A plug-on motor relay takes its supply through three pins, each carrying 4 A from a screw clamp to a steel lug inside. Design the pin.

Datum: the lug's flat face, upper edge and inner end. "Out" is away from the panel, "up" is along it. In mm:
- Lug: 5 wide, 6 long outward; the pin is joined to its face.
- Clamp: its base plate lies 39.5 out, its M4 screw 15.9 up. The pin lies on the plate, pointing up, with its axis 2 from the lug's face plane, and must pass the screw by 4.
- Cover: a 2.2 hole guides the pin, 40.5 out, from 7.8 to 11.3 up. Inside, the cover's wall stands 0.2 below the datum edge from 18.7 to 25.9 out, then slopes away to 3 up at 31.9 out. From there a groove 2.5 wide, in line with the hole, carries the slope on to 7.8 up at 39.9 out.

The clamp is tightened to 1.7 N m; the relay weighs under 3 N. -20 to 55 °C. 600,000 a year.

The pin has to be thick enough to stay straight when the relay is pushed on, and it must fit the cover's 2.2 mm hole: 2 mm round wire. Copper ETP brazes well to the lug and adds almost no heat. Over 56 mm it has 1.72e-8 x 0.056 / 3.14e-6 = 0.3 milliohm, or 5 mW at 4 A.

The route follows the neighbours. The wire lies straight along the whole 6 mm of the lug. Beyond it, the wire leans 1 mm sideways to line up with the clamp. It passes the cover's inner wall with 0.1 mm to spare, then slants at 30° where that wall falls away, and finally turns up through the hole into the clamp.

The bends have a 3 mm centreline radius, so the inside radius equals the wire's diameter and the copper does not crack. The ends have 0.6 mm chamfers, which help the pin into the open clamp. One cut length is bent, with no joints on the way.

The part in FreeCAD (millimetres):

```python
"""Input pin.

z points out and -y up. The datum (the lug's face, upper edge and inner end) lies at x = 2, y = -13, z = 2.
"""

import FreeCAD as App
import Part
from FreeCAD import Vector
from math import radians, sin, tan

LINE_Y = -11.4
PIN_D, PIN_X, PIN_Y, PIN_Z, PIN_SLANT, PIN_CHAMFER, PIN_CRANK = 2, 3.1, 5.8, 65, 30, 0.6, 10
STRIP_T = 1
STRIP_X = -0.9
STRIP_Y = 17.5
ROOT_Z = 22.5
SUPPORT_T = 1.5


def fillet_polyline(points, radius):
    """A wire through the points, with its corners rounded."""
    edges = []
    start = points[0]
    for before, corner, after in zip(points, points[1:], points[2:]):
        a = (before - corner).normalize()
        b = (after - corner).normalize()
        half = a.getAngle(b) / 2
        setback = radius / tan(half)
        arc_start = corner + a * setback
        arc_end = corner + b * setback
        arc_middle = corner + (a + b).normalize() * (radius / sin(half) - radius)
        edges.append(Part.LineSegment(start, arc_start).toShape())
        edges.append(Part.Arc(arc_start, arc_middle, arc_end).toShape())
        start = arc_end
    edges.append(Part.LineSegment(start, points[-1]).toShape())
    return Part.Wire(edges)


def pin_points():
    x, y, z, knee = PIN_X - STRIP_X, PIN_Y - STRIP_Y, PIN_Z - ROOT_Z, 28.9
    lug = STRIP_T / 2 + SUPPORT_T + PIN_D / 2
    return [Vector(lug, y, 2), Vector(lug, y, PIN_CRANK), Vector(x, y, knee),
            Vector(x, y - (z - knee) * tan(radians(PIN_SLANT)), z), Vector(x, LINE_Y - 4 - STRIP_Y, z)]


points = pin_points()
path = fillet_polyline(points, 3)
diameter = PIN_D
point = PIN_CHAMFER

profile = Part.Wire(Part.makeCircle(diameter / 2, points[0], points[1] - points[0]))
wire = path.makePipeShell([profile], True, False)

# the rims of the two ends
rims = [e for e in wire.Edges
        if min(e.CenterOfMass.distanceToPoint(p) for p in (points[0], points[-1])) < 0.01]
result = wire.makeChamfer(point, rims)
Part.show(result)
```
